Five tendons of 0.5 mm leave their spools in a forearm and have to enter PTFE tubes of 1.6 mm outside diameter that lead to the wrist. This part makes the handover. Make 100 a year.

The datum is the forearm's axis at the height of the servo frame's top edge, x across, y to the back, z up. The frame offers two 6 mm square bosses at x ±10, y 3 to 9, with 2 mm screw pilots at y 6. Spools of 9.6 mm radius stand below and wind the tendons at 8.5 mm: at x ±13.2, y −17, z −68, where the tendon leaves on the inner side; at x 0, y −11.5, z −14, where it leaves toward +x; and at x ±17, y −11.5, z −34, where it leaves on the outer side. The tubes converge on x 0, y −15 to −7.8, at z 43.5.

The tubes may not slip through toward the spools. At stall this part and the frame's top are together pushed backward with 48 N, and the shell's wall, 32.8 mm from the axis, is there to lean on.

Every tendon needs a smooth turn and every tube a firm end, and the frame's top needs a prop. I make all three in one sintered nylon plate, 3 mm thick.

Each tube stands in a socket 4.5 mm deep and 1.9 mm wide that leans toward the wrist. Below it the way narrows to 1.2 mm, which stops the 1.6 mm tube, then widens like a bell toward the spool so that the tendon meets no edge.

The outer eyes are at x ±19 and not straight above the outer sides of the windings at 25.5. The tendon then turns about 15° in the eye, where it would otherwise turn 32°.

Two legs, 4 mm wide, run back to a radius of 32.5 mm and leave 0.3 mm to the shell. A lip hooks behind the frame's bosses, so the frame's share of the 48 N also goes through the legs into the shell and not through the two screws.

The part in build123d (millimetres):

```python
"""Tendon guide. Stands on the carrier, which is the servo frame, with an eye and a socket for a liner, the PTFE tube, in the plane of each spool; two legs prop it against the shell.
The part's z starts at the frame's top edge; WRIST_Z, PLATE_TOP and the servos' z count from the forearm's foot, 106 lower."""

from build123d import *

DOWN = (Align.CENTER, Align.CENTER, Align.MAX)
CLEAR_D = 2.3
BOSS_D = 6
TUNNEL_W = 1.2
WRIST_Z = 155
PACK_TURN = -90
UPPER_Y = 3
LOWER_Y = -2.5
PLATE_TOP = 106
CURL_SERVOS = {  # x, seat y, z of the output, output end up or down, side on which the tendon leaves, x in the guide
    "little": (-13.2, LOWER_Y, 38, 1, 1, -3.5), "ring": (13.2, LOWER_Y, 38, 1, -1, 3.5), "middle": (0, UPPER_Y, 92, 1, 1, 8.5),
    "index": (-17, UPPER_Y, 72, -1, -1, -19), "thumb": (17, UPPER_Y, 72, -1, 1, 19)}
GROOVE_Z = 14.5
LINER_D = 1.6
SOCKET_DEPTH = 4.5
GUIDE_T, GUIDE_SCREW_X, GUIDE_PROP_R, EYE_D = 3, 10, 32.5, LINER_D + 0.3
WRIST_TENDON_X = {name: -15 + 1.8 * k for k, name in enumerate(CURL_SERVOS)}
WRIST_GUIDE_H = 8.5


def facing(at, direction):
    """A place whose z points in that direction."""
    return Location(Plane(Vector(at), z_dir=Vector(direction)))


def liner_socket(name):
    """The floor of a liner's socket, its height counted from the forearm's foot; its z points at the wrist."""
    _, seat, _, _, _, x = CURL_SERVOS[name]
    at = Vector(x, seat - GROOVE_Z, PLATE_TOP + GUIDE_T)
    return facing(at, Vector(WRIST_TENDON_X[name], 0, WRIST_Z - WRIST_GUIDE_H + 3).rotate(Axis.Z, -PACK_TURN) - at)


sockets = [Pos(0, 0, -PLATE_TOP) * liner_socket(name) for name in CURL_SERVOS]
with BuildPart() as bell:  # the eye under a socket widens toward the spool
    with BuildSketch(Plane.XZ):
        with BuildLine():
            TangentArc((TUNNEL_W / 2, 0), (TUNNEL_W / 2 + 1.5, -5), tangent=(0, -1))
            Polyline((TUNNEL_W / 2 + 1.5, -5), (0, -5), (0, 0), (TUNNEL_W / 2, 0))
        make_face()
    revolve(axis=Axis.Z)
with BuildPart() as part:
    with BuildSketch() as outline:
        half = [(7, -21), (23, -14.5), (23, -8.5), (GUIDE_SCREW_X + 4, UPPER_Y + BOSS_D + 2)]
        Polygon(*half, *[(-x, y) for x, y in reversed(half)], align=None)
        fillet(outline.vertices(), 2)
        with Locations((0, -2.5)):
            RectangleRounded(27, 10, 4, mode=Mode.SUBTRACT)
        with Locations((-GUIDE_SCREW_X, UPPER_Y), (GUIDE_SCREW_X, UPPER_Y)):
            Rectangle(4, GUIDE_PROP_R, align=(Align.CENTER, Align.MIN))
        Circle(GUIDE_PROP_R, mode=Mode.INTERSECT)
    extrude(amount=GUIDE_T)
    with Locations((0, UPPER_Y + BOSS_D + 0.1, 0)):  # a lip that hooks behind the carrier's bosses
        Box(2 * GUIDE_SCREW_X + 2, 1.5, 2, align=(Align.CENTER, Align.MIN, Align.MAX))
    with Locations(*[place * Pos(0, 0, SOCKET_DEPTH) for place in sockets]):
        Cylinder(EYE_D / 2 + 1.2, SOCKET_DEPTH + 1.5, align=DOWN)
        CounterSinkHole(EYE_D / 2, EYE_D / 2 + 0.5, SOCKET_DEPTH, 60)
    with Locations(*sockets):
        add(bell.part, mode=Mode.SUBTRACT)
    with Locations((-GUIDE_SCREW_X, UPPER_Y + BOSS_D / 2), (GUIDE_SCREW_X, UPPER_Y + BOSS_D / 2)):
        Hole(CLEAR_D / 2)

result = part.part
```
